- Keeps dust and splashes (IP54) out of the ball bearing of an indexing table, by closing the gap between the turning ring and the fixed collar.
- Datum: the collar's flat top, which is anodised and runs from 165 to 175 mm diameter; z up.
- The turning ring is 160 mm across. It has a groove 157 mm in diameter at the bottom and 2.7 mm wide, from z 1.15 to 3.85.
- A tooling disc may overhang everything at z 5.
- Motion: steps of 120°, either way round, at up to 6 rad/s. At 86 mm radius that is about 0.5 m/s.
- It must add little drag, and fitters must be able to change it by hand from above.
- Grease from the bearing, 5 to 60 °C.
- 600 a year.

The seal turns with the ring and rubs on the collar, so it needs a firm foot and a soft edge. I mould both as one ring of NBR, which stands grease.

The foot has a 155 mm bore and is stretched over the 157 mm groove. It is 3 mm thick in a groove of 2.7 mm, so the groove squeezes it by 10 %. Stretch and squeeze carry it round without glue or screws, and it can be pulled off by hand.

Outside the ring the section thins from 3 mm to 1.4 mm, then ends in a lip 1 mm wide at 172.5 mm diameter. Unloaded, the lip would reach 0.4 mm below the collar's top. The thin part bends by that much and keeps a light pressure. The flat part of the underside stays 1 mm above the collar.

The upper face slopes down to the outer edge, so splashes run outward. No face is undercut, and the mould opens straight along the axis.

The model, in CadQuery:

```python
"""Plate seal. Its upper face is at z = 0, 4 mm above the collar's top.

COLLAR_H and SEAL_TOP are heights above the table's underside.
"""

import cadquery as cq

COLLAR_H = 74
SEAL_TOP, SEAL_T, SEAL_SHOULDER_D, SEAL_D = 78, 3, 162.5, 172.5
SEAL_BORE = 155

SEAL_LIP = COLLAR_H - SEAL_TOP - 0.4  # the lip presses on the collar
SEAL_UNDERSIDE = [(SEAL_BORE, 0), (SEAL_BORE, -SEAL_T), (SEAL_D - 5, -SEAL_T), (SEAL_D - 2, SEAL_LIP), (SEAL_D, SEAL_LIP)]

profile = SEAL_UNDERSIDE + [(SEAL_D, SEAL_LIP + 1.2), (SEAL_SHOULDER_D, 0)]

result = (
    cq.Workplane("XZ")
    .polyline([(d / 2, z) for d, z in profile])
    .close()
    .revolve(360, (0, 0), (0, 1))
)
```
